Four small pumps hang below a drone's electronics case and need a carrier. The case's flat back has M4 threads 48 mm either side of the centreline, in two rows 26 mm apart; take the lower row and that back face as datum. The pumps' feet lie 76 mm below, in rows 27 and 73 mm forward. Each takes two M3 screws: 23 mm off centre, 12 mm ahead, and 41 mm off, 12 mm behind (swapped on the left). A 14.6 mm pipe passes rearward on the centreline, 56 mm below. A strut joins the carrier on the centreline with a 3.9 mm tapping screw at each end, 90 mm forward at the pumps' level and 28 mm below on the back. A 34 × 14 mm level sensor must face rearward 88 mm to the right and 144 mm below. The load is 1.3 kg at 3 g, with 50 Hz vibration and spray. Quantity: 10,000 a year.

All the faces are flat and at right angles, so one bent sheet does the work: an upright against the case and a shelf under the pumps. Both are 144 mm wide. I take 5052-H32, 2.28 mm thick, because it bends at a 3 mm inside radius without cracking and stands wet use once anodised. A compound die blanks outline and holes, and a brake makes the two bends.

The load is 1.3 × 9.81 × 3 = 38 N, about 50 mm forward. That bends the upright by 1.9 N·m; across the lower screw holes and the 40 mm hole between them, this is about 23 MPa. Vibration matters more, so the shelf's front edge turns down in a 15 mm lip, and the strut gets a 4.4 mm hole at each of its ends.

The sensor needs no part of its own: a 20 mm wide leg of the same sheet runs down beside the shelf and offers its rear face for glue.

The part in OpenSCAD (millimetres):

```openscad
// Pump bracket. x points right, y forward and z up; the case's back lies at y = 131, its lower row of threads at z = 406.

$fn = 96;
eps = 0.01;

CLEAR = [[3, 3.4], [3.9, 4.4], [4, 4.5]];  // clearance holes
SIDES = [1, -1];
CASE_BACK = 131;
BRACKET_SCREWS = [for (s = SIDES, z = [406, 432]) [s * 48, z]];
PUMP_Z = 350;
PUMP_Y = [158, 204];
PUMP_X = 15;
PUMP_HALF = 20;
PUMP_SCREWS = [[8, 12], [26, -12]];
BRACKET_T = 2.28;
BRACKET_HALF = 72;
BRACKET_TOP = 440;
BRACKET_FRONT = 234;
BRACKET_LIP = 15;
SENSOR_LEG = [78, 98, 356, 382];  // the leg's two edges in x, and from where to where in z it joins the upright
SENSOR_Z = 262;  // height of the level sensor's middle

SHELF_SCREWS = [for (s = SIDES, y = PUMP_Y, spot = PUMP_SCREWS) [s * (PUMP_X + spot[0]), y + s * spot[1]]];
SHELF_Z = PUMP_Z - PUMP_HALF;
BRACKET_BEND = 3;
CORNER_R = 4;
STAY_FOOT = 221;  // the stay's screws: y on the shelf, z on the upright
STAY_HEAD = 378;
SHELF_HOLES = [[SHELF_SCREWS, lookup(3, CLEAR)], [[[0, STAY_FOOT]], lookup(3.9, CLEAR)]];
BRACKET_HOLES = [
    [BRACKET_SCREWS, lookup(4, CLEAR)],
    [[[0, PUMP_Z]], 18],
    [[[0, STAY_HEAD]], lookup(3.9, CLEAR)],
    [[[0, 412]], 40]
];

function unit(v) = v / norm(v);

// The points of a right-angled corner p, rounded by r; a and b are the directions into and out of it.
function corner_arc(p, a, b, r) =
    [for (i = [0 : $fn / 4]) let (s = 360 * i / $fn) p + r * (b - a + a * sin(s) - b * cos(s))];

// A face through square corners [x, y] or [x, y, radius], given anticlockwise.
module outline(corners) {
    n = len(corners);
    points = [for (c = corners) [c[0], c[1]]];
    polygon([
        for (k = [0 : n - 1])
            let (
                p = points[k],
                a = unit(p - points[(k + n - 1) % n]),
                b = unit(points[(k + 1) % n] - p)
            )
            each len(corners[k]) > 2 ? corner_arc(p, a, b, corners[k][2]) : [p]
    ]);
}

// Cored holes, d across, from z0 to z1.
module pegs(spots, d, z0, z1) {
    for (spot = spots)
        translate([spot[0], spot[1], z0 - eps])
            cylinder(d = d, h = z1 - z0 + 2 * eps);
}

// The bent sheet seen from the side, a little long at both ends.
module bent_profile() {
    t = BRACKET_T;
    y = CASE_BACK;
    z = SHELF_Z;
    r = BRACKET_BEND;
    front = BRACKET_FRONT;
    low = z - BRACKET_LIP - eps;
    high = BRACKET_TOP + eps;
    outline([
        [y - t, z - t, r + t],
        [front - t, z - t, r],
        [front - t, low],
        [front, low],
        [front, z, r + t],
        [y, z, r],
        [y, high],
        [y - t, high]
    ]);
}

// The sheet seen from the front, with the corners of the upright and the lip rounded.
module front_profile() {
    low = SHELF_Z - BRACKET_LIP;
    outline([
        [-BRACKET_HALF, low, CORNER_R],
        [BRACKET_HALF, low, CORNER_R],
        [BRACKET_HALF, BRACKET_TOP, CORNER_R],
        [-BRACKET_HALF, BRACKET_TOP, CORNER_R]
    ]);
}

// Its corners [x, z], from the upright's edge round to it again.
module sensor_leg() {
    x0 = SENSOR_LEG[0];
    x1 = SENSOR_LEG[1];
    low = SENSOR_LEG[2];
    high = SENSOR_LEG[3];
    root = BRACKET_HALF - 1;  // runs into the upright
    outline([
        [root, low],
        [x0, low, 2],
        [x0, SENSOR_Z - 9, 4],
        [x1, SENSOR_Z - 9, 4],
        [x1, high, 8],
        [root, high]
    ]);
}

module bracket() {
    difference() {
        union() {
            intersection() {
                rotate([90, 0, 90])
                    linear_extrude(height = 2 * BRACKET_HALF + 2, center = true)
                        bent_profile();
                translate([0, BRACKET_FRONT + 1, 0])
                    rotate([90, 0, 0])
                        linear_extrude(height = BRACKET_FRONT - CASE_BACK + BRACKET_T + 2)
                            front_profile();
            }
            translate([0, CASE_BACK, 0])
                rotate([90, 0, 0])
                    linear_extrude(height = BRACKET_T)
                        sensor_leg();
        }
        rotate([90, 0, 0])
            for (hole = BRACKET_HOLES)
                pegs(hole[0], hole[1], -CASE_BACK, BRACKET_T - CASE_BACK);
        for (hole = SHELF_HOLES)
            pegs(hole[0], hole[1], SHELF_Z - BRACKET_T, SHELF_Z);
    }
}

bracket();
```
